A refrigerated benchtop centrifuge needs one wall that parts its damp chamber from the mains boards in front, and carries the motorised lid lock and the front panel. In mm across/forward/up from the foot of the chamber guard's front face, it meets M4 threads in the base plate at -102, -55, 15, 55 and 102/15/0; the boards' M3 standoffs, pressed into 4.2 mm holes, at ±90/15, -20/15, ±90/93, ±92/112, -4/112 and ±92/146 (across/up); 12 mm shaft bushes at ±130/14/103, with a 6 mm guide rod 24 mm above; and panel bosses, sloping 60°, at ±142/56/164 and ±142/43/187. The left side takes a 1.5 N m gearmotor (M3 at 31/88 and 31/118, forward/up) and two adjustable microswitches (M3 at 12/139, 34/149, 33/80, 23/58); on the right, a 3 mm stop pin, 11 mm off the shaft, swings from 6° to 115° below straight forward; 34 mm hook eyes turn at ±115, and 2,000 walls are needed yearly.

Partition, lock frame and panel bracket share so many positions that I make them one piece: 2 mm galvanised sheet, laser cut and bent. The web stands 1 mm clear of the guard, on a folded foot.

Both ends fold forward into cheeks, 130 mm from the centreline. The 12 mm bush seats are drilled after bending, so that they line up across the machine. From 75 mm above the base, the web narrows from 128 to 100 mm each side, because the hooks' eyes swing through its plane.

The stop pin runs in a 3.4 mm arc slot in the right cheek. The motor's full torque presses it there with 1.5 / 0.011 = 136 N, or 136 / (3 x 2) = 23 MPa on the slot's edge, which mild sheet bears. The microswitch holes are slots with 2 mm of adjustment. Tabs on the cheeks fold outward at the panel's slope and meet its bosses squarely.

The part in CadQuery (millimetres):

```python
"""Bulkhead. The wall that carries the two power boards; its two cheeks carry the lock and the front panel.

x runs to the right, y to the rear and z up; the brief's datum, the foot of the guard's front face, lies at (0, -226, 44).
"""

from math import cos, degrees, radians, sin, sqrt
import cadquery as cq

X, Y, Z = cq.Vector(1, 0, 0), cq.Vector(0, 1, 0), cq.Vector(0, 0, 1)
SIDES = (-1, 1)
SHEET = 2
BASE = 44
SLOPE = 60
PANEL = cq.Plane(origin=(0, -306, 190), xDir=(1, 0, 0), normal=(0, -sin(radians(SLOPE)), cos(radians(SLOPE))))
TAB_DEPTH = 12
PANEL_SCREWS = [(s * 142, y) for s in SIDES for y in (28, 54)]
LOCK_Y = -240
LOCK_Z = 147
LOCK_HOME, LOCK_TURN, STOP_R, STOP_DROP = -4, 105, 11, 10  # a pin in an arc slot ends the turn past dead centre
GUIDE_RISE = 24
GUIDE_D = 6
STRIKER_TIP = 199
CHEEK_X = 130
BULKHEAD_Y = -229
GEARMOTOR_SCREWS = [(-17, s * 15) for s in SIDES]
SWITCH_HOLES, SWITCH_SET = [(-2, 19.1), (20.2, 8.8)], 2  # from the free plunger's tip; slots, set with a gauge while the housing is off
SWITCH_PRESS, SWITCH_T, LUG_R = (2.7, 1.2), 10, 25  # lid, lock: a lug trips the second only at dead centre
PIN_D = 3
SUPPLY_RISE = 51
BOARDS_Z = 122
CONVERTER_SCREWS = [(s * 90, y) for s in SIDES for y in (-63, 15)] + [(-20, -63)]
SUPPLY_SCREWS = [(s * 92, t * 17) for s in SIDES for t in SIDES] + [(-4, -17)]
BOARD_SCREWS = CONVERTER_SCREWS + [(x, y + SUPPLY_RISE) for x, y in SUPPLY_SCREWS]
BULKHEAD_SCREWS = [(x, BULKHEAD_Y - 12) for x in (-102, -55, 15, 55, 102)]
SWITCHES = [cq.Plane((-CHEEK_X, LOCK_Y, STRIKER_TIP + SWITCH_PRESS[0]), -Y, X),
            cq.Plane((SWITCH_T - CHEEK_X, LOCK_Y - PIN_D / 2 + SWITCH_PRESS[1], LOCK_Z - LUG_R), -Z, -X)]
SWITCH_SCREWS = [[place.toWorldCoords(hole).toTuple()[1:] for hole in SWITCH_HOLES] for place in SWITCHES]


def plate(workplane, thickness, *corners):
    """A plate through corners (u, v) or (u, v, radius)."""
    body = workplane.polyline([c[:2] for c in corners]).close().extrude(thickness)
    for u, v, r in (c for c in corners if len(c) == 3):
        corner = workplane.plane.toWorldCoords((u, v, thickness / 2)).toTuple()
        body = body.edges(cq.selectors.NearestToPointSelector(corner)).fillet(r)
    return body


def fold(start, end, a, b, t=SHEET):
    """A square bend of the sheet about the line from start to end, between the directions a and b."""
    run = cq.Vector(end) - cq.Vector(start)
    normal = a.cross(b)
    d = t / sqrt(2)
    return (
        cq.Workplane(cq.Plane(origin=start, xDir=a, normal=normal))
        .moveTo(t, 0)
        .lineTo(2 * t, 0)
        .threePointArc((2 * d, 2 * d), (0, 2 * t))
        .lineTo(0, t)
        .threePointArc((d, d), (t, 0))
        .close()
        .extrude(run.dot(normal))
    )


def around_lock(r, angle):
    """A point of a cheek, at radius r and an angle about the lock's axis."""
    return LOCK_Y + r * cos(radians(angle)), LOCK_Z + r * sin(radians(angle))


t, low, edge, waist = SHEET, BASE + 2 * SHEET, BULKHEAD_Y - SHEET, LOCK_Z - 28
half = CHEEK_X - t
tab = [PANEL.toWorldCoords((0, v, -TAB_DEPTH - 2 * t)) for v in (20, 62)]

web = [(half, low), (half, waist), (100, waist, 4), (100, 198, 4)]
body = (
    plate(cq.Workplane("XZ", origin=(0, BULKHEAD_Y, 0)), -t, *web, *[(-c[0], *c[1:]) for c in reversed(web)])
    .pushPoints([(x, y + BOARDS_Z) for x, y in BOARD_SCREWS])
    .circle(2.1)
    .cutThruAll()
)
foot = (
    plate(cq.Workplane("XY", origin=(0, 0, BASE)), t,
          (-110, edge - 18, 3), (110, edge - 18, 3), (110, edge), (-110, edge))
    .pushPoints(BULKHEAD_SCREWS)
    .circle(2.25)
    .cutThruAll()
)
body = body.union(fold((-110, edge, low), (110, edge, low), Y, -Z)).union(foot)

for s in SIDES:
    cheek = (
        plate(cq.Workplane("YZ", origin=(s * CHEEK_X, 0, 0)), s * t,
              (edge, low + 6), (edge, 205, 5), (-256, 219, 5), *[(v.y, v.z) for v in reversed(tab)],
              (-268, 180, 5), (-268, 100, 5), (-250, low + 6, 3))
        .pushPoints([(LOCK_Y, LOCK_Z)])
        .circle(6)
        .cutThruAll()
        .pushPoints([(LOCK_Y, LOCK_Z + GUIDE_RISE)])
        .circle(GUIDE_D / 2 + 0.1)
        .cutThruAll()
    )
    if s < 0:
        for spots, angle in zip(SWITCH_SCREWS, (90, 0)):
            cheek = cheek.pushPoints(spots).slot2D(SWITCH_SET + 3.3, 3.3, angle).cutThruAll()
        cheek = (
            cheek.pushPoints([(LOCK_Y + y, LOCK_Z + z) for y, z in GEARMOTOR_SCREWS])
            .circle(1.7)
            .cutThruAll()
        )
    else:
        play, pin = degrees(0.2 / STOP_R), 180 + STOP_DROP
        first, last = pin + LOCK_HOME + play, pin + LOCK_TURN - play
        middle = (first + last) / 2
        inner, outer = STOP_R - (PIN_D + 0.4) / 2, STOP_R + (PIN_D + 0.4) / 2
        cheek = (
            cheek.moveTo(*around_lock(outer, first))
            .threePointArc(around_lock(outer, middle), around_lock(outer, last))
            .tangentArcPoint(around_lock(inner, last), relative=False)
            .threePointArc(around_lock(inner, middle), around_lock(inner, first))
            .tangentArcPoint(around_lock(outer, first), relative=False)
            .close()
            .cutThruAll()
        )
    root = s * (CHEEK_X + 2 * t)
    ear = (
        plate(cq.Workplane(PANEL).workplane(offset=-TAB_DEPTH), -t,
              (root, 20), (s * 147, 20, 2), (s * 147, 62, 2), (root, 62))
        .pushPoints([(x, y) for x, y in PANEL_SCREWS if x * s > 0])
        .circle(1.95)
        .cutThruAll()
    )
    body = (
        body.union(fold((s * half, edge, low + 6), (s * half, edge, waist - 4), Y, X * s))
        .union(cheek)
        .union(fold(tab[0] + X * root, tab[1] + X * root, X * -s, PANEL.zDir))
        .union(ear)
    )

result = body
```
